This part is the well of a single-use electroporation cuvette and holds its two aluminium electrodes. Datum: centre of the foot, z up, mm.

- Outside: standard cuvette, 12.5 square, 45 tall, for a 12.65 socket. The front keyway is 3.2 wide, reaches y −7.6 and is open above z 12.
- Electrodes: H sections, z 1.3 to 25.3. Wetted plates 10.4 wide, 1.5 thick, faces at x ±1 within 0.03; webs 2; contact plates 1.5 thick, bare and flush at x ±6.25, pressed with 10 N.
- Lid: a 10.1 square spigot enters 3.4 deep. Its 45° shoulder is 11.3 wide at the rim. Beads grip the outside above z 41.
- Pipette tip: 1.5 across, 50 reach.

It holds 350 µl between the electrodes for 30 minutes without a leak, in view of the user. Gamma dose 25 kGy. We need 1,000,000 a year.

The gap tolerance and the leak limit decide the process: I injection mould the body round both electrodes while they are clamped on a steel blade. Clear polycarbonate of a gamma-stable grade lets the user see the sample.

The slot is 9 mm long at the top and 8.6 mm at the floor, at z 2.2, and holds 406 µl. Its end walls lap 0.7 to 0.9 mm over the wetted plates and shrink onto them as the seal. Plastic in the H channels locks the electrodes.

Above, a 10 mm chamber and 45° ramps lead the tip into a 3.3 mm throat. The floor is 42.8 mm below the rim. The mouth opens to 11.3 mm as the lid's seat.

Front and back have 0.5° of draft from the parting in their middle. A key 2.5 mm wide and 1 mm proud, centred at z 17, enters the keyway. The gate sits in a dimple under the base, and four notches clear the rests that carry the electrodes.

CAD program (CadQuery, mm):

```python
"""Body."""

from math import radians, tan
import cadquery as cq

BODY_W, BODY_H = 12.5, 45  # standard cuvette, for a cuvette holder of 12.65 to 13
CORNER_R = 0.3
FACE_DRAFT = 0.5  # front and back fall away from the mould's parting in their middle
RIM_R = 0.2
BASE_T, BASE_DRAFT = 1.3, 4
GROOVE_W, GROOVE_DEPTH = 2.5, 0.15  # shallow recess under the base
DIMPLE_D, DIMPLE_DEPTH, DIMPLE_DRAFT = 3, 0.4, 45  # keeps the gate's scar off the floor
REST_W, REST_REACH, REST_PITCH = 1.5, 0.8, 8  # notches in the base, where the electrodes stand on the mould's rests
KEY_W, KEY_H, KEY_Z, KEY_R = 2.5, 5, 17, 0.4  # enters the holder's keyway
KEY_PROUD, KEY_DRAFT = 1, 3
GAP = 2  # between the wetted faces: 5 V/cm for each volt
SEAT_W, SEAT_R, SEAT_H = 11.3, 0.8, 0.6  # taper at the mouth: a lead-in of 0.5 for the tip, and the cap's seat
CHAMBER_W, THROAT_W = 10, 3.3
RAMP_TOP, RAMP_ANGLE = 30, 45
FLOOR_Z = 2.2  # the slot holds 0.4 ml up to the electrodes' tops
SLOT_L, FLOOR_R = 9, 1  # slot from front to back: its end walls lap 0.7 over the wetted plates and shrink onto them as the seal
CORE_DRAFT = 0.5
ELECTRODE_L, PLATE_T = 24, 1.5
INNER_W, WEB_T = 10.4, 2  # wetted plate and web from front to back
BEVEL, ROOT_R = 0.7, 0.4
ELECTRODE_TOP = BASE_T + ELECTRODE_L
ELECTRODE_SPAN = (BODY_W - GAP) / 2


def lean(height, angle):
    """How far a face at that angle to the upright runs sideways over a height."""
    return height * tan(radians(angle))


def both_sides(points):
    """The points of a profile's right half, followed by those of its left half."""
    return points + [(-x, y) for x, y in reversed(points)]


def make_plan(inset=0):
    """The cuvette's outline from above."""
    half = BODY_W / 2 - inset
    corner = half - lean(half, FACE_DRAFT)
    return (
        cq.Sketch()
        .polygon([(0, -half), (half, -corner), (half, corner), (0, half),
                  (-half, corner), (-half, -corner), (0, -half)])
        .vertices("<X or >X")
        .fillet(CORNER_R - inset)
    )


def make_electrode():
    """H section; x runs from the wetted face to the contact face."""
    contact_plate = (  # flush with the body on three sides
        cq.Workplane("XY")
        .placeSketch(make_plan())
        .extrude(ELECTRODE_L)
        .translate((-GAP / 2, 0, 0))
        .intersect(
            cq.Workplane("XY", origin=(ELECTRODE_SPAN - PLATE_T, 0, 0))
            .box(BODY_W, BODY_W, ELECTRODE_L, centered=(False, True, False))
        )
    )
    wetted_plate = (  # its edges buried in the walls
        cq.Workplane("XY")
        .box(PLATE_T, INNER_W, ELECTRODE_L, centered=(False, True, False))
        .edges("|Z and >X")
        .chamfer(BEVEL)
        .edges("|Z")
        .fillet(CORNER_R)
    )
    web = cq.Workplane("XY").box(ELECTRODE_SPAN, WEB_T, ELECTRODE_L, centered=(False, True, False))
    return (
        wetted_plate.union(contact_plate)
        .union(web)
        .edges("|Z")
        .edges(cq.selectors.BoxSelector((0, -WEB_T, 0), (ELECTRODE_SPAN, WEB_T, ELECTRODE_L)))
        .fillet(ROOT_R)
    )


def make_room():
    """Chamber, ramps, throat and slot: the shape of the mould's core."""
    ramp_foot = RAMP_TOP - lean((CHAMBER_W - THROAT_W) / 2, RAMP_ANGLE)
    slope_top = ELECTRODE_TOP + lean((CHAMBER_W - SLOT_L) / 2, RAMP_ANGLE)  # the end walls slope into the slot
    mouth = CHAMBER_W / 2 + lean(BODY_H - RAMP_TOP, CORE_DRAFT)
    across = (  # across the electrodes
        cq.Workplane("XZ")
        .polyline(both_sides([
            (GAP / 2, FLOOR_Z), (GAP / 2, ELECTRODE_TOP),
            (THROAT_W / 2 - lean(ramp_foot - ELECTRODE_TOP, CORE_DRAFT), ELECTRODE_TOP),
            (THROAT_W / 2, ramp_foot), (CHAMBER_W / 2, RAMP_TOP), (mouth, BODY_H),
        ]))
        .close()
        .extrude(BODY_W / 2, both=True)
    )
    along_slot = (
        cq.Workplane("YZ")
        .polyline(both_sides([
            (SLOT_L / 2 - lean(ELECTRODE_TOP - FLOOR_Z, CORE_DRAFT), FLOOR_Z),
            (SLOT_L / 2, ELECTRODE_TOP),
            (mouth - lean(BODY_H - slope_top, CORE_DRAFT), slope_top),
            (mouth, BODY_H),
        ]))
        .close()
        .extrude(BODY_W / 2, both=True)
        .edges("|X and <Z")
        .fillet(FLOOR_R)
    )
    corners = cq.selectors.BoxSelector((-BODY_W, -BODY_W, RAMP_TOP + 1), (BODY_W, BODY_W, BODY_H - 1))
    lead_in = (
        cq.Workplane("XY", origin=(0, 0, BODY_H))
        .placeSketch(cq.Sketch().rect(SEAT_W, SEAT_W).vertices().fillet(SEAT_R))
        .extrude(-SEAT_H, taper=RAMP_ANGLE)
    )
    return across.intersect(along_slot).edges(corners).fillet(CORNER_R).union(lead_in)


def make_foot_recess():
    """The groove under the base, and the dimple in its middle."""
    groove = (
        cq.Workplane("XZ")
        .moveTo(-GROOVE_W / 2, 0)
        .threePointArc((0, GROOVE_DEPTH), (GROOVE_W / 2, 0))
        .close()
        .extrude(BODY_W / 2, both=True)
    )
    dimple = cq.Workplane("XY").circle(DIMPLE_D / 2).extrude(DIMPLE_DEPTH, taper=DIMPLE_DRAFT)
    return groove.union(dimple)


def make_outside():
    """The cuvette's outer shape, with base, notches and key."""
    walls = (
        cq.Workplane("XY", origin=(0, 0, BASE_T))
        .placeSketch(make_plan())
        .extrude(BODY_H - BASE_T)
        .faces(">Z")
        .edges()
        .fillet(RIM_R)
    )
    base = (
        cq.Workplane("XY")
        .placeSketch(
            make_plan(lean(BASE_T, BASE_DRAFT)),
            make_plan().moved(cq.Location(cq.Vector(0, 0, BASE_T))),
        )
        .loft(ruled=True)
    )
    notches = (
        cq.Workplane("XY")
        .placeSketch(
            cq.Sketch()
            .rarray(BODY_W, REST_PITCH, 2, 2)
            .rect(2 * REST_REACH, REST_W)
            .reset()
            .vertices()
            .fillet(CORNER_R)
        )
        .extrude(BASE_T)
    )
    spread = lean(2 * KEY_PROUD, KEY_DRAFT)  # the key widens towards its root, inside the wall
    key = (
        cq.Workplane("XZ", origin=(0, KEY_PROUD - BODY_W / 2, KEY_Z))
        .placeSketch(
            cq.Sketch()
            .rect(KEY_W + 2 * spread, KEY_H + 2 * spread)
            .vertices()
            .fillet(KEY_R + spread)
        )
        .extrude(2 * KEY_PROUD, taper=KEY_DRAFT)
    )
    return walls.union(base).cut(make_foot_recess()).cut(notches).union(key)


outside, room, electrode = make_outside(), make_room(), make_electrode()
body = outside.cut(room)
for turn in (0, 180):
    body = body.cut(electrode.translate((GAP / 2, 0, BASE_T)).rotate((0, 0, 0), (0, 0, 1), turn))

result = body
```
